Four of these clamp a servo motor's aluminium frame together from front to back.

- Stations run backward from the motor's mounting face. The head's seat is at 4.5, in a counterbore 8 mm across, and the head must not reach the mounting face.
- The shank passes holes of 4.5 and 5 mm.
- An M4 thread in die-cast aluminium begins at 114.5 and is 11.5 mm deep.
- Each screw must keep at least 350 N of clamping force under the worst belt pull and a peak torque of 5.4 N m.
- The frame warms by about 70 K after assembly, and aluminium grows more than steel.
- It is tightened from the front with a hand tool.
- 12,000 a year.

At 12,000 a year, a long plain screw is cold-headed from wire with its thread rolled. I use 23MnB4, hardened to 28 HRC, which gives a tensile strength of about 900 MPa.

From its seat at 4.5, a 120 mm shank ends at 124.5. That puts 10 mm in the soft casting, two and a half diameters, and leaves 1.5 mm of thread free at the bottom.

The head is 7 mm across and 4 mm high, so it lies 0.5 mm below the mounting face. A 3 mm hexagon socket lets the key enter where no spanner could.

The required 350 N is small. Tightened to 3 kN, the thread's 8.8 mm² carries about 340 MPa. When the frame warms by 70 K, its extra growth adds at most 11 × 10⁻⁶ × 70 × 205,000 × 12.6 mm² = 2 kN. The thread then carries about 570 MPa, so heat tightens the joint without overloading the screw.

The part in build123d (millimetres):

```python
"""Tie screw. A socket screw, longer than ISO 4762 lists for its size.

z = 0 is the head's seat, at station 4.5; z runs forward, so the head stands up and the shank hangs down.
"""

from build123d import *

TIE = 4
TIE_L = 120
CAP_HEADS = {2.5: (4.5, 2.5, 0.25, 2), 4: (7, 4, 0.4, 3), 6: (10, 6, 0.6, 5)}
PAN_HEADS = {4: (8, 3.1, 1.6, 2.5)}
SOCKET_DEPTH = 0.55  # of the head's height
UP = (Align.CENTER, Align.CENTER, Align.MIN)
DOWN = (Align.CENTER, Align.CENTER, Align.MAX)


def facing_back(z):
    return Plane.XY.offset(z)


heads = CAP_HEADS
size = TIE
length = TIE_L

d, height, rounding, socket = heads[size]
with BuildPart() as screw:
    Cylinder(d / 2, height, align=UP)
    fillet(screw.edges().sort_by(Axis.Z)[-1], rounding)
    Cylinder(size / 2, length, align=DOWN)
    chamfer(screw.edges().sort_by(Axis.Z)[0], size / 10)
    with BuildSketch(facing_back(height)):
        if heads is PAN_HEADS:
            Rectangle(1.6 * socket, socket / 3)
            Rectangle(socket / 3, 1.6 * socket)
        else:
            RegularPolygon(socket / 2, 6, major_radius=False)
    extrude(amount=-SOCKET_DEPTH * height, mode=Mode.SUBTRACT)

result = screw.part
```
